A quarter-turn lock pulls the door of an outdoor battery cabinet onto a rubber gasket. We need the arm that sits on the lock's insert and catches behind the door frame.

- Datum: the lock's axis and the end of its fixed housing. Depth counts into the cabinet.
- The insert ends in an 8 mm square, 2.84 long, with 1 mm corner radii, on a 12 mm shoulder at depth 0. Its end has an M6 thread.
- The frame's edge lies 30.8 from the axis, and its rear face, with a wear strip, at depth 12.13. Lap it by at least 8. The strip, 0.61 thick, is bent round the edge with an outside radius of 3.6.
- Seen from inside, the arm points right when locked and turns 90° clockwise to open. A fixed lug, at radius 8 to 10 and 4 high, spans 105° to 165° anticlockwise from the locked direction. It must stop the arm both ways.
- Catch a door standing 2.5 out, then hold 67 N.
- Condensation is possible.
- 2,000 a year.

The arm has to start at the housing's end and press 12.13 mm deeper, so it is a cranked strip. I laser-cut it from 3.04 mm S235, bend it twice at 45° and zinc plate it against condensation.

The sheet is 0.2 thicker than the square is long, so the M6 screw clamps the arm and not the square's end. The hole is 8.2 square.

A reach of 45 laps the frame by 14. With 67 N at the very tip, 36 mm from where the 19 mm arm leaves its hub, bending gives 67 × 36 / 29.3 = 82 MPa, against 235 for the steel.

The hub's notch spans 152°: 60 for the lug, 90 for the turn and 1 of play at each end. It leaves 2.3 mm of steel outside the square's corners.

Ramps are ground on the leading edge and the tip, 6.5 long and 2.6 high. The middle of the arm's rounded corner meets the frame first, and there they rise only 2.0. The wear strip's round edge makes up the rest: 1.8 mm in, it still lies 0.5 below the strip's flat. So the ramps slip behind the frame while the door still stands 2.5 out, and draw it in.

The part in build123d (millimetres):

```python
"""Cam. Ramps on the leading edge and the tip draw the door onto its gasket.
Ramps, hub, striker (the frame's wear strip) and the insert, where it turns in its housing, get silicone grease at assembly, which keeps the key under 3 N m."""

from math import radians, tan
from build123d import *

T = 1.52
HEAVY_T, HEAVY_R = 3.04, 3.2
SHEET_CORNER = 5
FACE_Y = 28
BARREL_L = 18
INSERT_PLAY = 0.2
SQUARE = 8
SQUARE_R = 1
CAM_REACH, CAM_W, CAM_HUB, CAM_CRANK = 45, 19, 13, 15.5
STRIKER_T = 0.61
CAM_RISE, CAM_RAMP, RAMP_L, CAM_TURNS = FACE_Y + T + STRIKER_T - BARREL_L, (6.5, 2.6), 15, 90
STOP_R = 8
STOP_ARC = (105, 165)
STOP_PLAY = (0.3, 1)


def folded(points, t, r, plane=Plane.XY):
    """The section of a sheet t thick, bent at the corners of its middle line with the inner radius (or radii) r."""
    path = [Vector(p) for p in points]
    ways = [(b - a).normalized() for a, b in zip(path, path[1:])]
    half = [Vector(-w.Y, w.X) * t / 2 for w in ways]
    radii = r if isinstance(r, list) else [r] * (len(path) - 2)
    with BuildSketch(plane) as section:
        with BuildLine():
            for side in (1, -1):
                last = path[0] + half[0] * side
                for k, radius in enumerate(radii):
                    setback = (radius + t / 2) * tan(radians(ways[k].get_angle(ways[k + 1]) / 2))
                    start = path[k + 1] - ways[k] * setback + half[k] * side
                    if (start - last).length > 1e-6:
                        Line(last, start)
                    last = path[k + 1] + ways[k + 1] * setback + half[k + 1] * side
                    TangentArc(start, last, tangent=ways[k])
                Line(last, path[-1] + half[-1] * side)
            for k in (0, -1):
                Line(path[k] + half[k], path[k] - half[k])
        make_face()
    return section.sketch


def sector(inner, outer, start, end, plane):
    with BuildSketch(plane) as sketch:
        with BuildLine():
            arcs = [CenterArc((0, 0), inner, start, end - start), CenterArc((0, 0), outer, start, end - start)]
            Line(arcs[0] @ 0, arcs[1] @ 0)
            Line(arcs[0] @ 1, arcs[1] @ 1)
        make_face()
    return sketch.sketch


def cam_blank():
    """Cranked at 45 degrees to reach behind the door frame; the housing's lug runs in the notch of its hub."""
    z = HEAVY_T / 2
    line = [(-CAM_HUB, z), (CAM_CRANK, z), (CAM_CRANK + CAM_RISE, CAM_RISE + z), (CAM_REACH, CAM_RISE + z)]
    with BuildPart() as blank:
        extrude(folded(line, HEAVY_T, HEAVY_R, Plane.XZ), CAM_HUB, both=True)
        with BuildSketch() as outline:
            Rectangle(CAM_REACH, CAM_W, align=(Align.MIN, Align.CENTER))
            fillet(outline.vertices().group_by(Axis.X)[-1], SHEET_CORNER)
            Circle(CAM_HUB)
            RectangleRounded(SQUARE + INSERT_PLAY, SQUARE + INSERT_PLAY, SQUARE_R, mode=Mode.SUBTRACT)
        extrude(amount=CAM_RISE + HEAVY_T, mode=Mode.INTERSECT)
        notch = sector(STOP_R - STOP_PLAY[0], CAM_CRANK, STOP_ARC[0] - STOP_PLAY[1], STOP_ARC[1] + CAM_TURNS + STOP_PLAY[1], Plane.XY)
        extrude(notch, HEAVY_T, both=True, mode=Mode.SUBTRACT)
    return blank.part


with BuildPart() as cam:
    add(cam_blank())
    for plane, edge in ((Plane.YZ.offset(CAM_REACH), CAM_W / 2), (Plane.XZ, CAM_REACH)):
        with BuildSketch(plane):
            Polygon((edge - CAM_RAMP[0], CAM_RISE), (edge, CAM_RISE), (edge, CAM_RISE + CAM_RAMP[1]), align=None)
        extrude(amount=RAMP_L, both=True, mode=Mode.SUBTRACT)

result = cam.part
```
